One piece must turn a piston's 6.6 mm lift into 4 mm of travel at four gripper jaws set at 90°, pushing them out as it rises and pulling them in as it sinks, with up to 1,310 N of pull, all of it on one jaw when that jaw meets the work first. Heights are from the mounting face with the jaws closed: the piston's 10.98 mm seat is at 8.9 mm, an M5 screw through the piston reaches 7.7 mm into the rod, an 11 mm bush with an O-ring in it guides the rod from 18.3 to 26.8 mm, the cavity above it is 20 mm round with 9 mm wide arms out to 21 mm from the axis, and a plate closes it at 40.3 mm. Each jaw offers a T-slot leaning inward at 32°, whose back passes 19 mm from the axis at 29 mm height, 7.4 mm wide and 2.7 mm deep behind lips 2.2 mm thick and 3.9 mm apart; 800 hooks are needed a year.

The ramps slide under load on every stroke, so I use 16MnCr5, turned with the rod in one piece, milled to a cross, case-hardened and ground.

The head runs from 27.1 to 33.4 mm. That leaves 0.3 mm to the cavity's floor when down and 0.3 mm to the plate when up. Each arm ends in a flange 6.4 mm wide and 2.6 mm thick, which leaves 0.1 mm of play in the slot's depth, with a 2.6 mm groove behind it for the lips.

With one jaw pulling, its ramp takes 1,310/sin 32° = 2,470 N. Sharp corners behind the flange would start cracks, so it runs into the neck in R0.8 reliefs, which also give the wheel its run-out. The waist is 2.4 mm, and its mean tension is about 182 MPa before bending.

A tilted jaw bears on the flanges' upper ends; a round hollow 1.6 mm deep in the head leaves those ends square. The rod is 10.95 mm.

The part in CadQuery (millimetres):

```python
"""Wedge hook. Here z = 0 is the rod's lower end, 8.9 mm above the mounting face."""

import math
import cadquery as cq

TAP_LEAD = 0.1
SEAL_LEAD, SEAL_LEAD_ANGLE = 1.0, 20  # where an O-ring is pushed over an edge
SEAL_RAMP = SEAL_LEAD * math.tan(math.radians(SEAL_LEAD_ANGLE))
JAWS = 4
HEIGHT = 41.3
BODY_D = 76
SLOT_W = 10.4
SLOT_Z = 28.8
SIDE_GAP, FLOOR_GAP = 0.1, 0.2
JAW_W = SLOT_W - 2 * SIDE_GAP
JAW_Z = SLOT_Z + FLOOR_GAP
JAW_H = HEIGHT - JAW_Z
RAMP_ANGLE = 32  # from the main axis
RAMP_R = 19  # where the ramp passes the jaw's underside
RAMP_W, NECK_W = 6.4, 3.6
HOOK_T, HOOK_GROOVE = 2.6, 2.6
NECK_WAIST, NECK_ROOT = 2.4, 0.8  # each flange runs into the neck in a round relief, which is also the grinding wheel's run-out
NECK_ROOT_Y = NECK_WAIST / 2 + NECK_ROOT  # the flanges bear outside it
BLEND_D = 6.35  # ball mill, for the hollow in the head
HOLLOW_R, HOLLOW_DEPTH = 12.4, 1.6  # in the hook's head: a tilted jaw bears on the flanges' upper ends, and this leaves them square
HEAD_Z, HEAD_H, HEAD_D = 27.1, 6.3, 40
CORE_D, CORE_FILLET = 18, 3.5
ROD_D, ROD_PLAY = 11, 0.05  # 0.02 of play or more is left once the bush is pressed in
ROD_RELIEF_D, ROD_RELIEF_W = 10.4, 1.3  # run-out for the grinding wheel
ROD_TAP = (5, 0.8, 9, 11)  # thread, pitch, depth of the thread, depth of the core hole
FLOOR_T = 4.5  # height at which the piston rests when down
HUB_H = 7.2
PISTON_SEAT = 2.8
ROD_Z = FLOOR_T + HUB_H - PISTON_SEAT
ROD_L = HEAD_Z - ROD_Z
JAW_ANGLES = [k * 360 / JAWS for k in range(JAWS)]


def polar(r, angle):
    return r * math.cos(math.radians(angle)), r * math.sin(math.radians(angle))


def ramp_plane(base_z):
    """Across a ramp, for a piece whose origin lies at base_z: x points out of the ramp's face, z runs up it."""
    c, s = polar(1, RAMP_ANGLE)
    return cq.Plane(origin=(RAMP_R, 0, JAW_Z - base_z), xDir=(c, 0, s), normal=(-s, 0, c))


def turned(outline):
    return cq.Workplane("XZ").polyline(outline).close().revolve(360, (0, 0, 0), (0, 1, 0))


def point(d):
    """Length of a twist drill's point."""
    return d / 2 / math.tan(math.radians(59))


def tapped(tap, lead=TAP_LEAD):
    """The room of a blind tapped hole, from z = 0 down."""
    d, pitch, depth, drilled = tap
    r, core = d / 2, (d - pitch) / 2
    return turned([(0, 0), (r + lead, 0), (r, -lead), (r, -depth), (core, -depth), (core, -drilled), (0, -drilled - point(2 * core))])


def cross():
    """The wedge hook's head from above, as a prism."""
    return (
        cq.Workplane("XY")
        .circle(CORE_D / 2)
        .extrude(HEIGHT)
        .union(cq.Workplane("XY").rect(BODY_D, RAMP_W).extrude(HEIGHT))
        .union(cq.Workplane("XY").rect(RAMP_W, BODY_D).extrude(HEIGHT))
        .edges("|Z")
        .edges(cq.selectors.BoxSelector((-CORE_D / 2, -CORE_D / 2, 0), (CORE_D / 2, CORE_D / 2, HEIGHT)))
        .fillet(CORE_FILLET)
    )


def ramp_cutter():
    """The room in front of a ramp, and the grooves in both flanks behind it."""
    root_x = -HOOK_T - NECK_ROOT
    neck_x = root_x - math.sqrt(NECK_ROOT**2 - (NECK_ROOT_Y - NECK_W / 2) ** 2)  # where the relief meets the neck's flank
    back_x = -HOOK_T - HOOK_GROOVE
    outline = (
        cq.Workplane(ramp_plane(ROD_Z))
        .workplane(offset=-JAW_H)
        .moveTo(HEAD_H / 2, 0)
        .rect(HEAD_H, JAW_W)
    )
    for side in (1, -1):
        outline = (
            outline.moveTo(-HOOK_T, side * JAW_W / 2)
            .lineTo(-HOOK_T, side * NECK_ROOT_Y)
            .threePointArc((root_x, side * NECK_WAIST / 2), (neck_x, side * NECK_W / 2))
            .lineTo(back_x, side * NECK_W / 2)
            .lineTo(back_x, side * JAW_W / 2)
            .close()
        )
    return outline.extrude(2 * JAW_H)


rod, head = (ROD_D - ROD_PLAY) / 2, HEAD_D / 2
hook = turned([
    (0, 0), (rod - SEAL_RAMP, 0), (rod, SEAL_LEAD), (rod, ROD_L - ROD_RELIEF_W), (ROD_RELIEF_D / 2, ROD_L - ROD_RELIEF_W),
    (ROD_RELIEF_D / 2, ROD_L), (head, ROD_L), (head, ROD_L + HEAD_H), (0, ROD_L + HEAD_H),
])
hollow = (
    cq.Workplane("XZ")
    .moveTo(HOLLOW_R, ROD_L + HEAD_H - HOLLOW_DEPTH + BLEND_D / 2)
    .circle(BLEND_D / 2)
    .revolve(360, (0, 0, 0), (0, 1, 0))
)
hook = hook.cut(hollow).intersect(cross())

# Each arm ends in a ramp, with a groove in both flanks for the jaw's lips
ramp = ramp_cutter()
for angle in JAW_ANGLES:
    hook = hook.cut(ramp.rotate((0, 0, 0), (0, 0, 1), angle))

hook = hook.cut(tapped(ROD_TAP).rotate((0, 0, 0), (1, 0, 0), 180))

result = hook
```
